A powered wheelchair has a hand lever on each side that frees a wheel brake. This part carries the lever's pivot and its end stop.

Measured from the pivot axis, which runs along the chair:
- The frame offers a flat, upright steel face 26 mm inboard.
- The lever turns on a shoulder screw with an M5 thread. It lies flat against the front of this part.
- A 4 mm stop pin stands 12 mm outboard, level with the pivot, and must not work loose.
- The part passes through an opening in a plastic cover. The opening reaches 13 mm above and below the pivot, and 6 mm behind the lever's rear face.
- The brake wire's nipple, 4.9 mm thick, stands out 5.5 mm behind the lever, 13 mm below the pivot and 3 mm inboard. As the lever turns through its 35 degrees, the nipple swings outboard beneath this part and rises to 9.9 mm below the pivot.

Load: the hand turns the lever with up to 2.4 N m, which the stop pin may have to take.

Splashes from the road. 40 a year.

The stop pin sees 2.4 N m / 12 mm = 200 N, so strength is easy and the opening decides the shape. A flat plate of S355, laser-cut and welded by its inner edge to the frame's face, needs no bracket or bolts.

It is 5 mm thick. That gives the M5 thread one diameter of engagement and leaves 1 mm to the rear edge of the opening. It reaches from 9 mm below the pivot to 12 mm above, inside the 13 mm allowed each way, and its lower edge clears the wire's nipple by 0.9 mm.

The plate runs 20 mm outboard of the pivot, which leaves 6 mm of metal beyond the pin's hole. That hole is reamed to 4 H7. An m6 pin may then have anything from 0.012 mm of squeeze to 0.008 mm of play, so it is pressed in with retaining compound. The two outer corners are rounded, because a hand works beside them. Thread and pin hole are masked when the frame is powder-coated.

The part in OpenSCAD (millimetres):

```openscad
// Release tab, drawn lying flat: z is the pivot's axis, x runs outboard and y up.

$fn = 96;
eps = 0.01;

// from the chair's middle to the frame's side plate, the thickness of that plate and of this part, and that of the plate welded on the frame's outside
CHEEK_Y = 51;
CHEEK_T = 5;
JAW_T = 8;
CHEEK_OUT = CHEEK_Y + CHEEK_T;
JAW_OUT = CHEEK_OUT + JAW_T;
RELEASE_Y = 90;
RELEASE_STOP_R = 12;

module outline() {
    x0 = JAW_OUT - RELEASE_Y;
    hull() {
        translate([x0, -9]) square([1, 21]);
        translate([20 - 4, -9 + 4]) circle(4);
        translate([20 - 6, 12 - 6]) circle(6);
    }
}

module hole(d, x = 0) {
    translate([x, 0, -eps]) cylinder(d = d, h = CHEEK_T + 2 * eps);
}

difference() {
    linear_extrude(CHEEK_T) outline();
    hole(5);
    hole(4, RELEASE_STOP_R);
}
```
